Design the bare main circuit board of a toy quadcopter. It feeds four brushed motors, two lamps and a video module from one 3.7 V battery.

x right, y to the nose, from the middle of the craft:

- Posts for 1.4 mm screws at (±9, -25) and (±8, 24).
- Free width inside the hull: 49.5 mm.
- Battery header below, with two 1.2 mm pins at (±2, 24), 8.3 A at most.
- Power switch, 6 x 6 mm, on top at (0, -7.5); pressure sensor at (13.5, -3).
- A rib of the hull backs the board from below under the switch: 0.9 mm wide along y -7.5, from x -17.3 to 17.3.
- Motor leads arrive from the hull's four corners, 2 A each, and must unplug for repair. The plugs are side-entry, 2 mm pitch.
- Lamp and video leads come from the nose to top-entry plugs, 1.25 mm pitch.
- A wire aerial runs free toward the tail.
- 200,000 a year.

Two-layer glass-epoxy, 0.8 mm thick, is light. The screws hold it close to the battery header, and the rib backs it under the switch, so the underside carries no parts along that rib. The outline is 40 x 58 mm with 2 mm corners, which leaves nearly 5 mm to the hull on each side.

I put a motor socket at each corner, its mouth flush with the board's front or rear end. Each lead pair then takes the shortest way from its own corner, and the plug pulls out along the hull.

The battery header lies between the two front screws. The battery plugs in from below and pushes the board up off its posts, so those screws take the push; the posts take the pull when it is unplugged. Its holes are 1.5 mm for the 1.2 mm pins.

The three small sockets stand in a row at y 16, with the video module's four poles in the middle and a lamp on either side. The aerial's hole is near the rear edge, from where the wire leaves the board directly. Switch and sensor are surface-mounted, so they need no holes.

The part in OpenSCAD (millimetres):

```openscad
// Flight board.

$fn = 96;

POWER_Y = 24;
POWER_PITCH = 4;
BOARD_X = 20;
BOARD_Y = [-28, 30];
BOARD_THICK = 0.8;
BOARD_SCREWS = [[9, -25], [8, POWER_Y]];  // the front pair flanks the battery header
MOTOR_SOCKET_X = 14.5;
LAMP_SOCKET_X = 6.8;
SMALL_SOCKET_Y = 16;
ANTENNA = [-3.5, -25.8];
QUADRANTS = [[-1, -1], [1, -1], [-1, 1], [1, 1]];  // rear left, rear right, front left, front right

POWER_HOLE = 1.5;
PH_PITCH = 2;
PH_HOLE = 0.75;
PH_MOUTH = 6.25;
PICO_PITCH = 1.25;
PICO_HOLE = 0.5;

function both(places) = [for (p = places) for (side = [-1, 1]) [side * p[0], p[1]]];
function poles(count, pitch) = [for (k = [0 : count - 1]) (k - (count - 1) / 2) * pitch];

MOTOR_POLES = poles(2, PH_PITCH);
LAMP_POLES = poles(2, PICO_PITCH);
VIDEO_POLES = poles(4, PICO_PITCH);
MOTOR_SOCKETS = [for (q = QUADRANTS)
    [q[0] * MOTOR_SOCKET_X, BOARD_Y[q[1] > 0 ? 1 : 0] - q[1] * PH_MOUTH]];
LAMP_SOCKETS = both([[LAMP_SOCKET_X, SMALL_SOCKET_Y]]);
VIDEO_SOCKET = [0, SMALL_SOCKET_Y];
ANTENNA_HOLE = 0.75;
BOARD_HOLE = 1.7;
BOARD_CORNER = 2;

// Where the sockets' poles lie on the board.
function pins(sockets, poles) = [for (s = sockets) for (x = poles) [s[0] + x, s[1]]];

module holes(places, d) {
    for (p = places)
        translate(p) circle(d = d);
}

module board_outline() {
    offset(r = BOARD_CORNER) offset(delta = -BOARD_CORNER)
        translate([-BOARD_X, BOARD_Y[0]])
            square([2 * BOARD_X, BOARD_Y[1] - BOARD_Y[0]]);
}

module flight_board() {
    linear_extrude(height = BOARD_THICK)
        difference() {
            board_outline();
            holes(both(BOARD_SCREWS), BOARD_HOLE);
            holes(both([[POWER_PITCH / 2, POWER_Y]]), POWER_HOLE);
            holes([ANTENNA], ANTENNA_HOLE);
            holes(pins(MOTOR_SOCKETS, MOTOR_POLES), PH_HOLE);
            holes(pins(LAMP_SOCKETS, LAMP_POLES), PICO_HOLE);
            holes(pins([VIDEO_SOCKET], VIDEO_POLES), PICO_HOLE);
        }
}

flight_board();
```
